Above the motor of a ceiling fan, a run capacitor and a three-way terminal strip have to be held on the fixed 16.9 mm shaft, which offers two M4 threads, one above the other and 12 mm apart, on one side. The capacitor is a 37 × 28 × 17 mm box with one ear, whose 3.5 mm tapping screw sits 24.5 mm from the box's middle; the strip is 23 mm long and takes two 2.2 mm tapping screws 8 mm apart. Everything must stay within 48 mm of the shaft's axis, under a plastic cover, and an earth screw on the shaft's far side has to stay within reach of a screwdriver. Yearly need: 100,000.

Two light parts and one round shaft call for a simple bent sheet: galvanised steel, 1.5 mm, pierced, notched and bent to a U. The U's web lies against the shaft on two 4.5 mm holes, and two screws one above the other stop it from turning.

Its wings pass the shaft on either side, 28 mm apart over their outer faces. One carries the capacitor and the other the strip, so both lie close to the shaft, and the farthest corner is about 41 mm from its axis. The U is open toward the earth screw.

The capacitor's wing reaches 38 mm past the axis, because the ear's screw sits 30.5 mm past it; the strip's wing stops at 26 mm. Pilot holes of 2.7 and 1.7 mm let the tapping screws cut their own threads. The wings' free corners are rounded to 3 mm, since wires pass them.

The model, in FreeCAD:

```python
"""Capacitor bracket. A U whose web lies on the shaft; the shaft's axis is z."""

import FreeCAD as App
import Part
from FreeCAD import Vector

M4 = 4
CLEAR = {M4: 4.5}
SHAFT_D = 16.9
CARRIER_T = 1.5
CARRIER_H = 26
CARRIER_HALF = 14
CARRIER_BEND = 1.5
CARRIER_PITCH = 12
CAPACITOR_WING, CAPACITOR_Y, CAPACITOR_EAR, STRIP_WING, STRIP_Y, STRIP_PITCH = -38, -6, 24.5, -26, -12, 8
TAPPING_PILOT, STRIP_PILOT, CARRIER_HOLE, WING_CORNER = 2.7, 1.7, CLEAR[M4], 3

back, half = SHAFT_D / 2, CARRIER_HALF - CARRIER_T

profile = [
    (-half, CAPACITOR_WING),
    (-half, back),
    (half, back),
    (half, STRIP_WING),
    (CARRIER_HALF, STRIP_WING),
    (CARRIER_HALF, back + CARRIER_T),
    (-CARRIER_HALF, back + CARRIER_T),
    (-CARRIER_HALF, CAPACITOR_WING),
]
outline = Part.makePolygon([Vector(x, y, -CARRIER_H / 2) for x, y in profile + profile[:1]])
carrier = Part.Face(outline).extrude(Vector(0, 0, CARRIER_H))

# bends
inner = [e for e in carrier.Edges
         if abs(e.CenterOfMass.z) < 1 and abs(e.CenterOfMass.y - back) < 0.1]
carrier = carrier.makeFillet(CARRIER_BEND, inner)
outer = [e for e in carrier.Edges
         if abs(e.CenterOfMass.z) < 1 and e.CenterOfMass.y > back + CARRIER_T - 0.1]
carrier = carrier.makeFillet(CARRIER_BEND + CARRIER_T, outer)

# wing corners
corners = [e for e in carrier.Edges
           if abs(e.CenterOfMass.z) > 1 and e.CenterOfMass.y < STRIP_WING + 1]
carrier = carrier.makeFillet(WING_CORNER, corners)

# holes in the web, the capacitor's wing and the strip's wing
holes = [
    Part.makeCylinder(CARRIER_HOLE / 2, CARRIER_T,
                      Vector(0, back, s * CARRIER_PITCH / 2), Vector(0, 1, 0))
    for s in (-1, 1)
]
holes.append(Part.makeCylinder(TAPPING_PILOT / 2, CARRIER_T,
                               Vector(-CARRIER_HALF, CAPACITOR_Y - CAPACITOR_EAR, 0), Vector(1, 0, 0)))
holes += [
    Part.makeCylinder(STRIP_PILOT / 2, CARRIER_T,
                      Vector(half, STRIP_Y + s * STRIP_PITCH / 2, 0), Vector(1, 0, 0))
    for s in (-1, 1)
]
carrier = carrier.cut(holes)

result = carrier
Part.show(result)
```
